A bottle gripper hangs from a balancer by one swivel hoist ring, and this piece joins that ring to the frame. Take the middle of the ring's seat as datum. The ring has an M8 stud that reaches 15 mm below its seat, a round foot 22 mm across and a lock nut 13 mm across flats. A 20 mm square tube comes from behind, 28 mm below the seat on its axis, runs under the ring and ends in a vertical face 16 mm in front of the ring's axis; the piece is welded there and has to let the tube's air out during welding. The pull is 212 N, and 300 N in the proof test. The place is wet. We need ten a year.

The seat is horizontal and the tube's end vertical, with the tube passing underneath, so a folded angle joins them in one piece. At ten a year a laser-cut blank and one bend need no tooling. 304 welds to the frame and needs no paint.

The pull acts 18 mm from the middle of the upright leg. With 50 mm width and 4 mm thickness (133 mm³), 212 N gives 29 MPa and the proof load 41 MPa.

The seat is 36 mm deep and the leg 42 mm high, which covers the tube's end with room for a weld all round. Between the seat's underside and the tube 14 mm remain, enough for the lock nut. The 9 mm ring hole and a 4 mm vent into the tube are drilled after folding, since they lie near the bend. The free corners are rounded to 4 mm.

CAD program (CadQuery, mm):

```python
"""Lug. Origin: the middle of the edge where its front and top would meet; the middle of the ring's seat is at (0, -20, 0)."""

import cadquery as cq

VENT_D = 4
LUG_W, LUG_H, LUG_DEEP, LUG_T, LUG_BEND_R, LUG_CORNER_R = 50, 42, 36, 4, 5, 4
LUG_Y = 10
HOOK_Y = -10  # the ring's axis, above the gripper's centre of gravity; like LUG_Y, it counts from the frame's middle
LUG_VENT_DOWN = 23
CLEARANCE = {3: 3.4, 4: 4.5, 5: 5.5, 6: 6.6, 8: 9}

bend = LUG_BEND_R + LUG_T

lug = (
    cq.Workplane("YZ")
    .moveTo(-LUG_DEEP, 0)
    .lineTo(-bend, 0)
    .tangentArcPoint((0, -bend), relative=False)
    .lineTo(0, -LUG_H)
    .lineTo(-LUG_T, -LUG_H)
    .lineTo(-LUG_T, -bend)
    .tangentArcPoint((-bend, -LUG_T), relative=False)
    .lineTo(-LUG_DEEP, -LUG_T)
    .close()
    .extrude(LUG_W / 2, both=True)
    .edges("(|Z and <Y) or (|Y and <Z)")
    .fillet(LUG_CORNER_R)
)
lug = lug.faces(">Z").workplane(origin=(0, HOOK_Y - LUG_Y, 0)).hole(CLEARANCE[8])
lug = lug.faces(">Y").workplane(origin=(0, 0, -LUG_VENT_DOWN)).hole(VENT_D)  # vents the square tube for welding

result = lug
```
